- Links the piston rod of a spring balancer to a pin on a robot's lower arm.
- Datum: centre of the pin's bearing.
- Bearing: spherical roller, 35 × 72 × 28 mm. Its outer ring sits in this part.
- Rod: 32 mm across, its shoulder 90 mm from the datum, with an M20 stud 36 mm long beyond it.
- Beside it: the arm's machined face, 90 mm across and 23 mm from the bearing's middle plane. The raw casting round that face stands 3 mm nearer, at 20 mm.
- Load: 20 kN pull along the rod, repeated at every lean of the arm.
- Motion: the arm turns through about 205° against this part.
- Indoors, with wood dust.
- 400 a year.

The load is a straight pull, so a flat shape suffices: a round head that narrows to a shank. It is milled from C45 flat bar, with no forging tool to pay for.

- Thickness is 34 mm. That covers the 28 mm bearing with 3 mm on each side and stays 6 mm clear of the arm's machined face. Head and shank reach past that face, and clear the raw casting round it by 20 − 17 = 3 mm.
- The bearing enters from one side and stops on a 3 mm shoulder round a 65 mm hole.
- The head has a radius of 47 mm, which leaves 11 mm beside the bearing. The pull gives 20,000 / (2 × 11 × 34) = 27 MPa there on average, low enough for a load that repeats.
- The shank narrows to 44 mm, and its flat end bears on the rod's shoulder. Its M20 thread is 40 mm deep, so the 36 mm stud never bottoms.

The model, in FreeCAD:

```python
"""Rod eye."""

import math
import FreeCAD as App
import Part
from FreeCAD import Vector

PITCH = {3: 0.5, 4: 0.7, 5: 0.8, 6: 1, 8: 1.25, 10: 1.5, 12: 1.75, 16: 2, 20: 2.5, 24: 3}  # ISO 261 coarse
LEAD = 0.8  # lead-in chamfer of seats and spigots
PRESS = 0.02  # interference of gears, bushes and the cups of roller bearings


def polar(r, angle, about=(0, 0)):
    return about[0] + r * math.cos(math.radians(angle)), about[1] + r * math.sin(math.radians(angle))


def lobes(r, x, z, s, y):
    """Tangents and arcs round a circle r at the origin and two circles s at (-x, z) and (x, z), below it."""
    out = math.degrees(math.atan2(z, x) + math.acos((r - s) / math.hypot(x, z)))
    a, b = polar(r, out)
    c, d = polar(s, out, (x, z))
    e, f = polar(s, (out - 90) / 2, (x, z))
    low = z - s
    return Part.Face(Part.Wire([
        Part.Arc(Vector(-a, y, b), Vector(0, y, r), Vector(a, y, b)).toShape(),
        Part.LineSegment(Vector(a, y, b), Vector(c, y, d)).toShape(),
        Part.Arc(Vector(c, y, d), Vector(e, y, f), Vector(x, y, low)).toShape(),
        Part.LineSegment(Vector(x, y, low), Vector(-x, y, low)).toShape(),
        Part.Arc(Vector(-x, y, low), Vector(-e, y, f), Vector(-c, y, d)).toShape(),
        Part.LineSegment(Vector(-c, y, d), Vector(-a, y, b)).toShape(),
    ]))


def seat(y, d, depth, lead=LEAD):
    """A bored seat with a flat floor and a lead-in."""
    r = d / 2
    bore = Part.makeCylinder(r, depth, Vector(0, y - depth, 0), Vector(0, 1, 0))
    if lead:
        bore = bore.fuse(Part.makeCone(r, r + lead, lead, Vector(0, y - lead, 0), Vector(0, 1, 0)))
    return bore


def tapped(z, d, depth, point=140):
    """A tapped hole that goes up from z, with its core drilled two pitches deeper."""
    core = (d - PITCH[d]) / 2
    deep = depth + 2 * PITCH[d]
    tip = core * math.tan(math.radians(90 - point / 2))
    return Part.makeCylinder(d / 2, depth, Vector(0, 0, z)).multiFuse([
        Part.makeCylinder(core, deep, Vector(0, 0, z)),
        Part.makeCone(core, 0, tip, Vector(0, 0, z + deep)),
    ])


# sealed spherical roller bearing 22207-2RS
B22207_D, B22207_WIDTH = 72, 28
EYE_SHANK, EYE_WIDE = 90, 34
STUD_D = 20
STUD_LONG = 36

eye = lobes(47, 16, -(EYE_SHANK - 6), 6, -EYE_WIDE / 2).extrude(Vector(0, EYE_WIDE, 0))
eye = eye.cut(seat(EYE_WIDE / 2, B22207_D - 7, EYE_WIDE + 0.5, lead=0))
eye = eye.cut(seat(EYE_WIDE / 2, B22207_D - PRESS, (EYE_WIDE + B22207_WIDTH) / 2))
eye = eye.cut(tapped(-EYE_SHANK, STUD_D, STUD_LONG + 4))

result = eye.removeSplitter()
Part.show(result)
```
